An electrics cabinet behind a bench machine needs a floor. The cabinet is 305 mm wide, with 230 mm between its front and back plates. x starts at its left face, y at the front plate's rear face, z at the floor's underside.

- The front plate has M4 threads at x 50 and 255, z 10. Their screws go in from inside.
- The back plate is held by M4 screws from outside, at the same x and z.
- A steel foot bar runs underneath at x 110 to 170, with M4 threads at x 140, y 100 and 160.
- The stud of a levelling foot, M10, rises 20 mm out of the bar at x 139, y 190.
- A sensor cable enters at x 260, y 190 through a grommet for a 12 mm hole.
- The side walls, 1.5 mm thick, stand on the floor's ends. Their 20 mm flanges lie against the front and back plates.
- Cabinet and contents weigh about 11 kg, an estimate. 150 cabinets a year.

The floor ties the front plate, the back and the foot bar together, so it needs an upright face at front and rear. One piece of 1.5 mm stainless 304, laser cut and bent twice, gives both as 20 mm flanges, which also stiffen the sheet. At 150 a year this needs no tool of its own, and 304 needs no paint.

The front flange has 4.5 mm clearance holes, as the threads are in the front plate. The rear flange has 5.4 mm holes for clinch nuts, because the back's screws come from outside and 1.5 mm of sheet would hold only two turns of an M4 thread. The nuts must be the hardened stainless kind made for stainless sheet, as ordinary ones are too soft to press into 304.

The side walls' flanges lie in the same planes as these. All are cut at 45° where they meet, which leaves a gap of about 0.7 mm and no overlap.

Two 4.5 mm holes take the screws into the foot bar. A 12 mm hole lets the M10 stud through, so the foot can be adjusted, and another takes the cable's grommet.

CAD program (FreeCAD, mm):

```python
"""Cabinet floor.

The origin lies in the middle of the underside, at the brief's x 152.5, y 115, z 0.
The constants are places on the whole machine: the brief's x less 110, y plus 280, z plus 75.
"""

import FreeCAD as App
import Part
from FreeCAD import Vector

FORE = Vector(0, -1, 0)
AFT = Vector(0, 1, 0)
UP = Vector(0, 0, 1)
CLEAR = {2.5: 2.9, 3: 3.4, 4: 4.5, 5: 5.5, 6: 6.6}
BASE_W = 270
BASE_Z = 75
LEFT_FEET = [(29, 27), (29, 470)]
CABINET_X, CABINET_Z, CABINET_D, PANEL_T = (-110, 195), (BASE_Z, 485), 230, 10
CABINET_W = CABINET_X[1] - CABINET_X[0]
CABINET_MID = (sum(CABINET_X) / 2, BASE_W + PANEL_T + CABINET_D / 2, sum(CABINET_Z) / 2)
SHEET_T, SHEET_R, FLANGE_W, CLINCH_HOLE = 1.5, 1.5, 20, 5.4
FLOOR_SCREWS = [(x, CABINET_Z[0] + FLANGE_W / 2) for x in (-60, 145)]
FLOOR_BAR_SCREWS = [(30, 380), (30, 440)]
NOTCH_W = 12
FLOOR_GROMMET = (150, 470)


def drill(shape, places, way, d, depth):
    return shape.cut([Part.makeCylinder(d / 2, depth, p, way) for p in places])


def at_z(places, z=0, origin=(0, 0)):
    return [Vector(x - origin[0], y - origin[1], z) for x, y in places]


def trough(length, width, bottom, radius):
    """A block along x up to the flange height, its two long bottom edges rounded."""
    block = Part.makeBox(length, width, FLANGE_W - bottom, Vector(-length / 2, -width / 2, bottom))
    edges = [e for e in block.Edges
             if abs(e.CenterOfMass.x) < 1e-6 and abs(e.CenterOfMass.z - bottom) < 1e-6]
    return block.makeFillet(radius, edges)


def channel(length, trim, front_holes, back_holes, front_d=CLINCH_HOLE):
    """A cabinet wall: the outer face lies on z = 0, two mitred flanges stand up along x."""
    half = CABINET_D / 2
    end, bend = length / 2 - trim, SHEET_R + SHEET_T
    wall = trough(length, CABINET_D, 0, bend)
    wall = wall.cut(trough(length, CABINET_D - 2 * SHEET_T, SHEET_T, SHEET_R))
    corner = [(end, 0), (length, 0), (length, FLANGE_W), (end - FLANGE_W + bend, FLANGE_W), (end, bend), (end, 0)]
    for y in (-half, half):
        for side in (-1, 1):
            outline = Part.makePolygon([Vector(side * x, y - bend, z) for x, z in corner])
            wall = wall.cut(Part.Face(outline).extrude(Vector(0, 2 * bend, 0)))
    wall = drill(wall, [Vector(x, -half, FLANGE_W / 2) for x in front_holes], AFT, front_d, SHEET_T)
    wall = drill(wall, [Vector(x, half, FLANGE_W / 2) for x in back_holes], FORE, CLINCH_HOLE, SHEET_T)
    return wall


holes = [x - CABINET_MID[0] for x, _ in FLOOR_SCREWS]
floor = channel(CABINET_W, 2 + SHEET_T, holes, holes, CLEAR[4])
floor = drill(floor, at_z(FLOOR_BAR_SCREWS, 0, CABINET_MID), UP, CLEAR[4], SHEET_T)
floor = drill(floor, at_z(LEFT_FEET[1:], 0, CABINET_MID), UP, 12, SHEET_T)
floor = drill(floor, at_z([FLOOR_GROMMET], 0, CABINET_MID), UP, NOTCH_W, SHEET_T)

result = floor
Part.show(result)
```
